Last gear in the wheel drive of a robotic lawn mower. It turns the wheel's shaft.

Requirements, with z along the shaft from the gear's inner face:

- Seat on the shaft: 10 mm diameter with two flats 8.5 mm across, from z = 0 to a 15 mm collar at z = 7. A clip closes the other side. No play in either direction of turning.
- Mating pinion: 13 teeth, module 1.25, 20°, profile shift +0.3, at a centre distance of 44.375 mm. Its teeth run from z = -1.2 to 6.6.
- Ratio close to 4.5.
- Torque: 2.4 Nm steady, 4.1 Nm peak, both ways, at 33 rpm.
- The wheel of the stage before turns 1.2 mm below z = 0.
- Greased, closed gearbox.
- 120,000 a year, at low cost and without cut teeth.

With 58 teeth the ratio is 4.46. The pinion's shift of +0.3 is matched by -0.3 here, which keeps the centre distance at 1.25 x 71 / 2 = 44.375 mm.

At peak the teeth carry 4.1 Nm / 36.25 mm = 113 N on 6.6 mm of shared face, about 35 MPa at the root. A plastic gear would have little margin against fatigue; sintered steel carries it easily. Pressing forms teeth, bore and holes in one stroke, with no cutting.

The gear is a plain disc 7 mm thick, which fills the seat between clip and collar. A single level suits the press. The bore is 9.97 mm, a light press fit without play, and its flats take the torque at about 130 MPa along their edges.

Six 14 mm holes on a 20 mm radius save powder. They leave 6 mm between them and 7 mm under the teeth.

The model, in build123d:

```python
"""Output gear. Its inner face, z = 0 in the requirements, lies at z = 20 here."""

import math
from build123d import *

STAGES = [(0.8, 12, 54, 0.4), (1, 12, 54, 0.4), (1.25, 13, 58, 0.3)]  # module, pinion, wheel, profile shift
GEAR_Z = [(5.8, 12), (6.5, 11.5, 19.2), (13.4, 18.8, 26.6), (20, 27)]
BACKLASH = 0.14
GEAR_SEAT_D = 10
SEAT_FLATS = 8.5


def unit(angle, r=1.0):
    return (r * math.cos(math.radians(angle)), r * math.sin(math.radians(angle)))


def rod(d, z0, z1, at=(0, 0)):
    return Solid.make_cylinder(d / 2, abs(z1 - z0), Plane((*at, min(z0, z1))))


def brick(x0, x1, y0, y1, z0, z1):
    return Solid.make_box(abs(x1 - x0), abs(y1 - y0), abs(z1 - z0), Plane((min(x0, x1), min(y0, y1), min(z0, z1))))


def prism(face, start, end, plane=Plane.XY):
    return Solid.extrude(plane.offset(start) * face, plane.z_dir * (end - start))


def around(count, radius, start=0.0, at=(0, 0)):
    return [(at[0] + x, at[1] + y) for x, y in (unit(start + 360 * k / count, radius) for k in range(count))]


def flatted(d, across, z0, z1, flats=2):
    """A round with one or two flats; across is the size over them."""
    low = -across / 2 if flats == 2 else d / 2 - across
    return (rod(d, z0, z1) & brick(low, across / 2 if flats == 2 else d, -d, d, z0, z1)).solid()


def gear_outline(module, teeth, shift):
    """Involute teeth of 20 degrees, one of them on +x."""
    pitch, pressure = module * teeth / 2, math.radians(20)
    base, root, tip = pitch * math.cos(pressure), pitch + module * (shift - 1.25), pitch + module * (shift + 0.95)
    involute = lambda r: math.tan(a := math.acos(min(base / r, 1))) - a
    thick = (math.pi / 2 + 2 * shift * math.tan(pressure) - BACKLASH / 2) / teeth + involute(pitch)
    start = base if base > root + 0.1 else root
    radii = [start + (tip - start) * t for t in (0, 0.4, 1)]
    edges = []
    for k in range(teeth):
        at = lambda r, side, k=k: Vector(unit(360 * k / teeth + side * math.degrees(thick - involute(r)), r))
        edges += [Edge.make_three_point_arc(*[at(r, -1) for r in radii]), Edge.make_line(at(tip, -1), at(tip, 1)),
                  Edge.make_three_point_arc(*[at(r, 1) for r in radii[::-1]])]
        gap = [at(radii[0], 1), *([at(root, 1), at(root, -1, k + 1)] if root < start else []), at(radii[0], -1, k + 1)]
        edges += [Edge.make_line(a, b) for a, b in zip(gap, gap[1:])]
    return Face(Wire(edges))


def wheel_outline(stage):
    module, _, teeth, shift = STAGES[stage]
    return gear_outline(module, teeth, -shift)


def output_gear_holes():
    return [flatted(GEAR_SEAT_D - 0.03, SEAT_FLATS, *GEAR_Z[3]), *[rod(14, *GEAR_Z[3], at) for at in around(6, 20, 30)]]


with BuildPart() as gear:
    add(prism(wheel_outline(2), *GEAR_Z[3]))
    add(output_gear_holes(), mode=Mode.SUBTRACT)

result = gear.part
```
